- Carries the drive motor of a model helicopter between two upright plates and lets the gear mesh be set.
- Datum: motor axis, z = 0 at the motor's mounting face, motor above, y aft.
- Motor: 340 g, four M3 threads 6.5 mm deep on a 30 mm circle, 6 mm shaft pointing down.
- The pinion on that shaft is 14.8 mm across and starts 10.5 mm below the face. The motor should lift out with the pinion on.
- Plates: inner faces at x = ±28 mm. Each has two slots for M3 at y = ±16, z = −3.5, giving 1 mm of travel each way.
- A belt pulley's rim comes within 26 mm behind the motor axis.
- Load: about 170 N sideways at the mesh, 17 mm below the face.
- Quantity: 1,000 a year.

The mount is a plain plate, 56 x 42 x 7 mm, milled from 6061-T6 flat bar and anodised. Its width fills the gap between the plates, so the screws pull them against its ends.

Each end has two M3 holes, 9 mm deep and 32 mm apart, in the middle of the thickness, with 2 mm of metal on either side. The mesh load tries to tip the motor, mostly sideways; the two ends, 56 mm apart, resist that, and the spacing of the holes resists the smaller fore-and-aft part. Slackening these four screws lets the whole mount slide to set the mesh.

The centre hole is 16 mm, so the 14.8 mm pinion passes with 0.6 mm all round. Four 3.4 mm holes take the motor's screws from below; an M3 x 12 leaves 5 mm in the motor's 6.5 mm threads.

The rear edge lies 21 mm from the motor axis. That keeps 4 mm from the pulley even with the mount fully aft.

The part in OpenSCAD (millimetres):

```openscad
// Motor mount. Here z = 0 is the middle of its thickness, 3.5 below the motor's mounting face.

$fn = 96;

SIDES = [1, -1];
CLEAR = 3.4;
TAPPED = 9;
INSIDE = 28;
BLOCK = 7;
MOTOR_HOLES = 15;
MOTOR_MOUNT_SCREW = 16;
MOTOR_MOUNT_L = 42;
eps = 0.01;

// Tapped holes in both ends of a cross member, at [y, z].
module side_holes(places, half = INSIDE, depth = TAPPED, d = 3) {
    for (s = SIDES, p = places)
        translate([s * half, p[0], p[1]])
            rotate([0, -s * 90, 0])
                translate([0, 0, -eps])
                    cylinder(d = d, h = depth + eps);
}

module mount() {
    difference() {
        linear_extrude(BLOCK, center = true)
            difference() {
                offset(r = 2)
                    offset(delta = -2)
                        square([2 * INSIDE, MOTOR_MOUNT_L], center = true);
                circle(d = 16);
                for (a = [45 : 90 : 315])
                    rotate(a)
                        translate([MOTOR_HOLES, 0])
                            circle(d = CLEAR);
            }
        side_holes([for (s = SIDES) [s * MOTOR_MOUNT_SCREW, 0]]);
    }
}

mount();
```
